Pressing this thumb button pulls a steel pin out of a telescopic handle so that its length can change.

Datum: the tube's axis, with x = 0 at the hinge; mm.

- Housing pocket: 59.2 x 19.6 with round ends, floor at height 13.2; behind x = -18.5 it is open down to the tube, at 11.5. The housing's top is arched, 21 high, radius 145.
- Hinge pin: 2.5 diameter, at height 16.3.
- Lock pin at x = 19: 6 mm shank, 8.5 mm head 2 high, whose underside sits at 15.2 when locked. It must rise at least 2.3.
- Spring at x = -13: 7.2 outside, 0.8 wire, top at 19.0. It pushes up with 13.7 N and gains 4.6 N per mm.
- Thumb force at most 20 N, in gloves.
- The 500 N lock load doesn't reach the button.
- Rain, grit; 100,000 a year.

A rocker turns a push at the rear into a lift at the front. With the thumb 20 mm behind the hinge, the spring asks for 13.7 x 13/20 = 9 N at first and 14 N at full stroke.

The underside has two flats at 8° to each other. The front one rests on the pocket's floor when locked, and the rear one when pressed. That swing raises the pin about 3.3 mm, 1 mm more than it needs. Behind the rear flat the underside runs level; pressed, it dips to 11.8 mm and just misses the tube.

The pin's head hangs in a T-slot that runs right across, so the pin slides in from the side. A short spigot centres the spring.

Acetal turns freely on the steel hinge, in a 2.8 mm eye. The body is 58 x 18.4 mm, hollowed to walls of about 2 mm. It stands 0.7 mm proud, with a dimple for the thumb. The dimple thins the roof to 1.3 mm, still enough for a 20 N push.

CAD program (FreeCAD, mm):

```python
"""Button."""

from math import cos, radians, tan
import FreeCAD as App
import Part
from FreeCAD import Vector

OUTER = (34, 23)
SLEEVE = (40, 29)
HUMP_H = 21
HUMP_R = 145
POCKET_FLOOR = 13.2
BUTTON = (58, 18.4)
BUTTON_PROUD = 0.7
BUTTON_SWING = 8
BUTTON_HEEL = -19
HINGE_Z = 16.3
HINGE_EYE = 2.8
LOCK_D = 6
LOCK_X = 19
LOCK_HEAD = 8.5
RAIL_Z = 15.2
PUSH_X, PUSH_D, PUSH_WIRE, PUSH_L = -13, 7.2, 0.8, 7.5  # button spring


def cross_hole(x, z, d):
    """A hole along y."""
    length = 3 * SLEEVE[0]
    return Part.makeCylinder(d / 2, length, Vector(x, -length / 2, z), Vector(0, 1, 0))


def arch(height):
    """All that lies under the housing's arched top, raised to that height."""
    return Part.makeCylinder(
        HUMP_R, SLEEVE[0], Vector(0, -SLEEVE[0] / 2, height - HUMP_R), Vector(0, 1, 0)
    )


def tapered_slot(length, width, height, taper=1):
    """A round-ended block on the pocket floor, its sides leaning in by taper degrees."""
    x, r = (length - width) / 2, width / 2
    r_top = r - height * tan(radians(taper))
    z, z_top = POCKET_FLOOR, POCKET_FLOOR + height
    section = Part.makePolygon([
        Vector(-x, -r, z), Vector(-x, r, z), Vector(-x, r_top, z_top),
        Vector(-x, -r_top, z_top), Vector(-x, -r, z),
    ])
    middle = Part.Face(section).extrude(Vector(2 * x, 0, 0))
    up = Vector(0, 0, 1)
    end = Part.makeCone(r, r_top, height, Vector(x, 0, z), up, 180)
    end = end.rotated(Vector(x, 0, z), up, -90)
    return middle.fuse([end, end.rotated(Vector(0, 0, 0), up, 180)]).removeSplitter()


def button_underside():
    """What is cut from under the button, so that it rests on its front and rocks onto its rear."""
    lug, rear = HINGE_Z - POCKET_FLOOR, BUTTON_HEEL
    clear = HINGE_Z - lug / cos(radians(BUTTON_SWING)) - rear * tan(radians(BUTTON_SWING))
    points = [
        (60, -30), (60, POCKET_FLOOR), (-lug * tan(radians(BUTTON_SWING / 2)), POCKET_FLOOR),
        (rear, clear), (-60, clear), (-60, -30), (60, -30),
    ]
    outline = Part.makePolygon([Vector(x, -50, z) for x, z in points])
    return Part.Face(outline).extrude(Vector(0, 100, 0))


def lock_slot():
    """A T-slot across the button, in which the lock pin's head hangs."""
    neck = HINGE_Z - POCKET_FLOOR
    head_w, neck_w = LOCK_HEAD + 1.2, LOCK_D + 0.9
    return Part.makeBox(head_w, 100, 2.8, Vector(LOCK_X - head_w / 2, -50, RAIL_Z)).fuse(
        Part.makeBox(neck_w, 100, neck, Vector(LOCK_X - neck_w / 2, -50, RAIL_Z - neck))
    )


top, perch = HUMP_H + BUTTON_PROUD, OUTER[1] / 2 + PUSH_L

hollow = (
    tapered_slot(BUTTON[0] - 4, BUTTON[1] - 4, 8)
    .common(arch(top - 2))
    .cut(
        Part.makeBox(
            LOCK_HEAD + 4, BUTTON[1], 20,
            Vector(LOCK_X - (LOCK_HEAD + 4) / 2, -BUTTON[1] / 2, HINGE_Z - 10),
        )
    )
)

spring_seat = Part.makeCylinder((PUSH_D + 1) / 2, 1, Vector(PUSH_X, 0, perch))
spring_peg = Part.makeCylinder(
    (PUSH_D - 2 * PUSH_WIRE - 1.2) / 2, 2.5, Vector(PUSH_X, 0, perch - 2.5)
)
thumb_dimple = Part.makeSphere(30, Vector(-20, 0, top + 28.2), Vector(0, 1, 0))

button = tapered_slot(*BUTTON, 10).common(arch(top)).removeSplitter()
top_face = max(button.Faces, key=lambda face: face.CenterOfMass.z)
button = (
    button.makeFillet(1.2, top_face.Edges)
    .cut(hollow)
    .cut(button_underside())
    .cut(lock_slot())
    .fuse(spring_seat.fuse(spring_peg))
    .cut(thumb_dimple)
    .cut(cross_hole(0, HINGE_Z, HINGE_EYE))
    .removeSplitter()
)

result = button
Part.show(result)
```
